Outer half of a toy robot's right forearm. Datum: elbow axis on the forearm's middle plane; mm; "down" is toward the fist.
- Upper arm: eye of radius 12, 14 thick, 8.5 bore, on a 22 wide arm. Posed by hand over 55 degrees, from 18 to 73 degrees ahead of the forearm's upward line; must stop at both ends.
- Friction ring: 13 bore, 1.5 cord, in a groove whose floor is 6 out; squeeze it to 1.2.
- Inner half: 2.6 screw on the elbow axis, 2.2 screw 6.5 back/35.3 down, both from inside.
- Fist: wrist 16 wide, 12 thick, leaving at 42.5 down. Its end flange, 1.5 thick, sits inside at about 40 down. It doesn't turn.
- Dart launcher: two ribbed 4 pegs, 4.5 long, 3 ahead, at 14 and 26 down; its face rests 18.8 out. Pushed on and pulled off by hand.
- Load: 30 N sideways at the fist.
- 100,000 a year.

The elbow must close round the upper arm's eye, which calls for a half shell. It is moulded in ABS with 1.8 mm walls and drawn along the elbow axis.

An 8 mm pivot stands on that axis and is cored for the elbow screw. Round it, a ring-shaped land 7.2 mm from the plane presses the rubber from 1.5 to 1.2 mm, so the land's height sets the friction, not the screw's torque.

The upper arm swings in a fan-shaped opening. A 1.5 mm rib at its front and a solid corner of the shell at its rear, about 4 mm thick with the outer wall, back up the edges that stop it. A brace ties the elbow's land to the shell.

The launcher needs a flat seat on a rounded arm, so a raised pad, 10 x 21 mm, ends at 18.8 mm. Its two sockets are 3.96 mm wide with a cone at the mouth. They crush the pegs' ribs slightly, which holds the launcher yet lets a child pull it off.

The part in CadQuery (millimetres):

```python
"""Right outer forearm. X points backward and Y up, away from the fist.
It is drawn as the left one, with Z outward, and mirrored at the end: the finished part's outer side is at negative Z."""

import math
import cadquery as cq

WALL = 1.8
DRAFT = 1.0  # bosses, ribs and bores
SKIN_DRAFT = 2.0  # outer faces at the parting
STEP_DRAFT = 3.0  # edges of raised panels
STOP_DRAFT = 2.4  # edges of the openings that stop or guide a piece
CORNER_R = WALL / 2
CREASE = 20  # faces that turn by more than this make a corner
PAST = 3  # a lofted half runs this far past its parting before it is trimmed
DEEP = 62  # past the outer face of any half shell
PLAY = 0.2  # running fits
BIG_SCREW = (2.6, 8, 4.9, 2.16, 2.1, 2.9, 5.4, 5.5)
SMALL_SCREW = (2.2, 6.5, 4.2, 1.83, 1.75, 2.5, 4.6, 4.8)
SPIGOT = 0.8  # a boss enters the well that faces it by this much
RING_BORE = 13
ELBOW_BEND = 43
ELBOW_RANGE = (-30, 25)
ARM_HALF = 11
ARM_T = 7
ARM_EYE = 12
ELBOW_PIVOT = 8.2
BRACE_ANGLE = 61  # rib from the elbow's ring-shaped land to the shell, beside the rear stop
FOREARM_ROWS = [
    (-40, -15.5, (-14.7, 7), (-8, 12.3), (8, 12.3), (14.5, 7), 15.3), (-32, -16.3, (-15.4, 8.5), (-9, 14), (8.5, 14), (15.3, 8), 16.2),
    (-20, -19.5, (-18.6, 12), (-12, 17), (9, 17), (17.7, 9.5), 18.6), (-6, -20.8, (-19.9, 13), (-13, 18), (9, 18), (17.3, 9.5), 18.2),
    (5, -17.8, (-16.9, 13), (-11, 17), (8, 17), (14.3, 10), 15.2), (13.3, -9.5, (-8.8, 10.5), (-5, 14), (5.5, 14), (9.8, 9.5), 10.5)]
CUFF_ROWS = [(-42.5, -18, (-16.6, 8), (-10, 14), (9.6, 14), (15.9, 8), 17.3), (-32.6, -19.5, (-18, 9.5), (-11, 15.6), (10.5, 15.6), (17, 9.5), 18.5),
             (-31.4, -18.3, (-16.9, 9), (-10.3, 14.6), (9.8, 14.6), (15.9, 9), 17.3)]
FOREARM_PLATE = [(-25, -30.4), (-11, -30.4), (-11.6, -22), (-15.6, -10), (-16.4, 1), (-25, 1)]  # down its front
ELBOW_SPUR = ([(12, -9), (20.6, -4), (20.6, 1.5), (12, 2.5)], 6, 1.5)  # outline, depth, chamfer
FOREARM_PANEL = [(8, 7), (4, 2.8), (7.4, -8.5), (4, -19), (4, -29.5), (13, -30.5), (16.5, -17), (15, -2.5)]
FOREARM_MOUNT = (-3, (-14, -26), 18.8, 4)  # line, holes, face and peg diameter of the accessory rail
CUFF_SCREW = (6.5, -35.3)
WRIST = (8, 6, 2.3)  # half width, half thickness, flange


def tan(degrees):
    return math.tan(math.radians(degrees))


def polar(radius, degrees, about=(0, 0)):
    return about[0] + radius * math.cos(math.radians(degrees)), about[1] + radius * math.sin(math.radians(degrees))


def box_outline(x0, y0, x1, y1):
    return [(x0, y0), (x1, y0), (x1, y1), (x0, y1)]


def widened(points, by):
    """The polygon with every side moved outward."""
    ring = [cq.Vector(*p) for p in points]
    way = math.copysign(1, sum(a.cross(b).z for a, b in zip(ring, ring[1:] + ring[:1])))
    normals = [(b - a).normalized().cross(cq.Vector(0, 0, way)) for a, b in zip(ring, ring[1:] + ring[:1])]
    return [(p + (m + n) * (by / (1 + m.dot(n)))).toTuple()[:2] for p, m, n in zip(ring, normals[-1:] + normals[:-1], normals)]


def stack(levels):
    """A solid with flat sides through (z, polygon) levels."""
    rings = [[cq.Vector(x, y, z) for x, y in points] for z, points in levels]
    outlines = [rings[0], rings[-1]]
    for low, high in zip(rings, rings[1:]):
        outlines += [list(corners) for corners in zip(low, low[1:] + low[:1], high[1:] + high[:1], high)]
    faces = [cq.Face.makeFromWires(cq.Wire.makePolygon(o, close=True)) for o in outlines]
    return cq.Solid.makeSolid(cq.Shell.makeShell(faces))


def prism(points, z0, z1, draft=DRAFT, true_at=None, grow=0):
    """A polygon drawn from z0 up to z1, narrowing by its draft; it has its true size at z0 or at true_at."""
    true_at = z0 if true_at is None else true_at
    return stack([(z, widened(points, grow - (z - true_at) * tan(draft))) for z in (z0, z1)])


def turned(profile, spot=(0, 0)):
    """A revolve of (radius, z) points about the pull."""
    return (
        cq.Workplane("XZ")
        .polyline(profile)
        .close()
        .revolve(360, (0, 0), (0, 1))
        .rotate((0, 0, 0), (0, 0, 1), 37)
        .translate((*spot, 0))
        .val()
    )


def post(spot, d, z0, z1, draft=DRAFT / 2):
    """A round boss or bore of diameter d at z0 that narrows toward z1; a negative draft widens it."""
    return turned([(0, z0), (d / 2, z0), (d / 2 - abs(z1 - z0) * tan(draft), z1), (0, z1)], spot)


def grown(rows, grow):
    """The rows of a surface that lies grow outside the given one."""
    out = []
    for k, (station, points) in enumerate(rows):
        (s0, before), (s1, after) = rows[max(k - 1, 0)], rows[min(k + 1, len(rows) - 1)]
        sides = [cq.Vector(*b) - cq.Vector(*a) for a, b in zip(points, points[1:])]
        normals = [cq.Vector(-e.y, e.x, 0).normalized() for e in sides]
        spread = [cq.Vector(*b) - cq.Vector(*a) for a, b in zip(before, after)]
        slopes = [math.atan(n.dot(p + q) / 2 / (s1 - s0)) for n, p, q in zip(normals, spread, spread[1:])]
        shift = {0: -1, len(rows) - 1: 1}.get(k, -sum(math.sin(a) * e.Length for a, e in zip(slopes, sides)) / sum(e.Length for e in sides))
        moves = [n * (grow * min((1 + shift * math.sin(a)) / math.cos(a), 2)) for n, a in zip(normals, slopes)]
        inner = [(p + q) * (1 / (1 + m.dot(n))) for p, q, m, n in zip(moves, moves[1:], normals, normals[1:])]
        ends = [cq.Vector(moves[i].dot(normals[i]) / normals[i].x, 0, 0) for i in (0, -1)]
        out.append((station + grow * shift, [(cq.Vector(*p) + m).toTuple()[:2] for p, m in zip(points, [ends[0], *inner, ends[1]])]))
    return out


def eased(rows, step=5):
    """Rows at even steps, on curves that pass through the given ones and never overshoot them."""
    flat = [(s, *(v for p in points for v in p)) for s, points in rows]
    spans = [max(math.hypot(b[0] - a[0], v - u) for u, v in zip(a[1:], b[1:])) for a, b in zip(flat, flat[1:])]
    rates = [[(v - u) / h for u, v in zip(a, b)] for a, b, h in zip(flat, flat[1:], spans)]
    slopes = [rates[0], *([2 * p * q / (p + q) if p * q > 0 else 0 for p, q in zip(a, b)] for a, b in zip(rates, rates[1:])), rates[-1]]
    out, count = [], min(max(round(sum(spans) / step), 8), 32)
    for i in range(count):
        s, k = i * sum(spans) / (count - 1), 0
        while k < len(spans) - 1 and s > spans[k]:
            s, k = s - spans[k], k + 1
        t, h = s / spans[k], spans[k]
        row = [(1 + 2 * t) * (1 - t) ** 2 * a + t * (1 - t) ** 2 * h * p + t * t * (3 - 2 * t) * b + t * t * (t - 1) * h * q
               for a, b, p, q in zip(flat[k], flat[k + 1], slopes[k], slopes[k + 1])]
        out.append((row[0], list(zip(row[1::2], row[2::2]))))
    return out


def hull(rows, grow=0, soft=False, end_draft=SKIN_DRAFT):
    """Half a sculpted body, lofted along Y through rows of (station, [(across, depth), ...]).
    Each row runs from parting to parting, with a crease at every point. A soft one has no creases, and is ruled from row to row."""
    rows = grown(rows, grow) if grow else rows
    rows = rows if soft else eased(rows)
    wires = []
    mean = [sum(math.dist(p[i], p[i + 1]) for _, p in rows) / len(rows) for i in range(len(rows[0][1]) - 1)]
    for station, points in rows:
        tilt = tan(end_draft) * (2 * (station - rows[0][0]) / (rows[-1][0] - rows[0][0]) - 1)
        if soft:
            flare = PAST * tan(SKIN_DRAFT) / 2
            section = [(points[0][0] - flare, -PAST), *points, (points[-1][0] + flare, -PAST)]
        else:
            beyond = [(p[0] + (p[0] - q[0]) * PAST / max(q[1], 1), -PAST) for p, q in (points[:2], points[:-3:-1])]
            section = [beyond[0], *points[1:-1], beyond[1]]
        spots = [cq.Vector(across, station - depth * tilt, depth) for across, depth in section]
        if soft:
            lengths = [PAST, *mean, PAST]
            curve = cq.Edge.makeSpline(spots, parameters=[sum(lengths[:n]) for n in range(len(spots))])
            wires.append(cq.Wire.assembleEdges([curve, cq.Edge.makeLine(spots[-1], spots[0])]))
        else:
            wires.append(cq.Wire.makePolygon(spots, close=True))
    return cq.Solid.makeLoft(wires, soft)


def sided(table):
    """Rows from lines of (station, first edge, (across, depth), ..., last edge)."""
    return [(s, [(first, 0), *points, (last, 0)]) for s, first, *points, last in table]


def united(*solids):
    return solids[0].fuse(*solids[1:]).clean()


def rounded(solid, radius=CORNER_R):
    """The solid with a radius on every sharp edge whose middle lies above the parting."""

    def sharp(edge):
        middle = edge.positionAt(0.5)
        if middle.z <= 0:
            return False
        faces = edge.ancestors(solid, "Face").Faces()
        return math.degrees(faces[0].normalAt(middle).getAngle(faces[-1].normalAt(middle))) > CREASE

    return solid.fillet(radius, [edge for edge in solid.Edges() if sharp(edge)])


def panel(outline, skin, z0, z1, true_at):
    """A raised panel: the outline, drawn along the pull as far as a grown skin."""
    return prism(outline, z0, z1, STEP_DRAFT, true_at).intersect(skin)


def boss(spot, size=BIG_SCREW):
    """A screw boss that rises from the wall to the parting, and into the well that faces it."""
    return post(spot, size[6], -SPIGOT, DEEP, -DRAFT / 2)


def pilot(spot, size=BIG_SCREW, depth=8):
    """The cored hole that the screw forms its thread in."""
    return turned([(0, -SPIGOT - 0.1), (size[4] / 2 + 0.35, -SPIGOT - 0.1), (size[4] / 2, -SPIGOT + 0.3),
                   (size[4] / 2 - depth * tan(DRAFT / 2), depth), (0, depth)], spot)


def bevelled(points, z0, z1, bevel):
    """A drafted block with a chamfer round its top."""
    lean = (z1 - z0) * tan(SKIN_DRAFT)
    return stack([(z0, points), (z1 - bevel, widened(points, -lean)), (z1, widened(points, -lean - bevel))])


def bevelled_room(points, z0, z1, bevel, grow):
    """The hollow of a bevelled block, with a radius behind the chamfer."""
    return rounded(prism(points, z0, z1 + grow, SKIN_DRAFT, grow=grow), max(bevel + grow / 4, -grow / 2))


def forearm_skin(grow=0):
    return hull(sided(FOREARM_ROWS), grow)


def forearm_parts(grow=0):
    line, holes, face, _ = FOREARM_MOUNT
    extra = prism(box_outline(line - 5, holes[1] - 4.5, line + 5, holes[0] + 4.5), 8, face + grow, STEP_DRAFT, face, grow)
    cuff = hull(sided(CUFF_ROWS[:2] if grow else CUFF_ROWS), grow, soft=True, end_draft=DRAFT)
    return [forearm_skin(grow), cuff, extra]


def forearm_body():
    return united(*forearm_parts(), bevelled(ELBOW_SPUR[0], 1 - PAST, ELBOW_SPUR[1], ELBOW_SPUR[2]))


def forearm_room():
    spur = bevelled_room(ELBOW_SPUR[0], 1 - PAST, ELBOW_SPUR[1], ELBOW_SPUR[2], -WALL)
    return united(*(rounded(room) for room in forearm_parts(-WALL)), spur)


def elbow_stops():
    """Directions of the upper arm, seen from the forearm, at the ends of its range."""
    return [90 + ELBOW_BEND - a for a in ELBOW_RANGE]


def forearm_openings():
    """The slot in which the upper arm swings, and the wrist."""
    bent, straight = elbow_stops()
    front, back = polar(ARM_HALF + 0.05, bent + 90), polar(ARM_HALF + 0.05, straight - 90)
    fan = [(0, 0), back, polar(18, straight, back), polar(27, (bent + straight) / 2), polar(22, bent, front), front]
    return [united(prism(fan, -1, ARM_T + PLAY, STOP_DRAFT, 0), post((0, 0), 2 * ARM_EYE + 0.8, -1, ARM_T + PLAY, STOP_DRAFT)),
            prism(box_outline(-WRIST[0], -45, WRIST[0], -39.5), -1, WRIST[1] + 0.05, STOP_DRAFT, WRIST[1])]


def make_left_outer_forearm():
    line, holes, face, d = FOREARM_MOUNT
    stops = [[polar(r, angle, polar(ARM_HALF + t, angle + turn)) for r, t in ((6.2, -0.1), (25, -0.1), (25, thick), (6.2, thick))]
             for angle, turn, thick in zip(elbow_stops(), (90, -90), (1.5, 6))]
    inside = [*(prism(stop, 0, DEEP, -DRAFT / 2) for stop in stops), boss(CUFF_SCREW, SMALL_SCREW)]
    brace = [polar(r, BRACE_ANGLE, polar(t, BRACE_ANGLE + 90)) for r, t in ((RING_BORE / 2 + 1, -0.7), (20, -0.7), (20, 0.7), (RING_BORE / 2 + 1, 0.7))]
    inside.append(prism(brace, ARM_T + 2 * PLAY, DEEP, -DRAFT / 2))
    inside += [post((line, y), d + 2.6, face - 5, DEEP, -DRAFT) for y in holes]
    thrust = turned([(RING_BORE / 2 - 0.2, ARM_T + PLAY), (RING_BORE / 2 + 1.7, ARM_T + PLAY), (RING_BORE / 2 + 1.9, 22), (RING_BORE / 2 - 0.4, 22)])

    # all that lies beyond the parting
    slab = cq.Workplane("XY").rect(800, 800).extrude(-90).val()
    hollow = united(forearm_room(), slab).cut(*inside, thrust).clean()

    half = (
        cq.Workplane(obj=forearm_body())
        .union(panel(FOREARM_PLATE, forearm_skin(0.9), -1, 22, 12))
        .union(panel(FOREARM_PANEL, forearm_skin(0.8), 8, 24, 15))
        .cut(hollow)
    )
    for opening in forearm_openings():
        half = half.cut(opening)

    half = (
        half.union(post((0, 0), ELBOW_PIVOT - 0.2, 0, 17, -DRAFT / 2))
        .union(post((0, 0), BIG_SCREW[6], -SPIGOT, 1, 0))
        .cut(pilot((0, 0), depth=15))
        .cut(pilot(CUFF_SCREW, SMALL_SCREW, depth=12))
    )
    socket = [(0, face + 1), (d / 2 + 0.9, face + 1), (d / 2 - 0.02, face - 0.3), (d / 2 - 0.02, face - 3), (d / 2 - 0.1, face - 5.1), (0, face - 5.1)]
    for y in holes:
        half = half.cut(turned(socket, (line, y)))
    return half


piece = make_left_outer_forearm()

result = piece.mirror("XY")
```
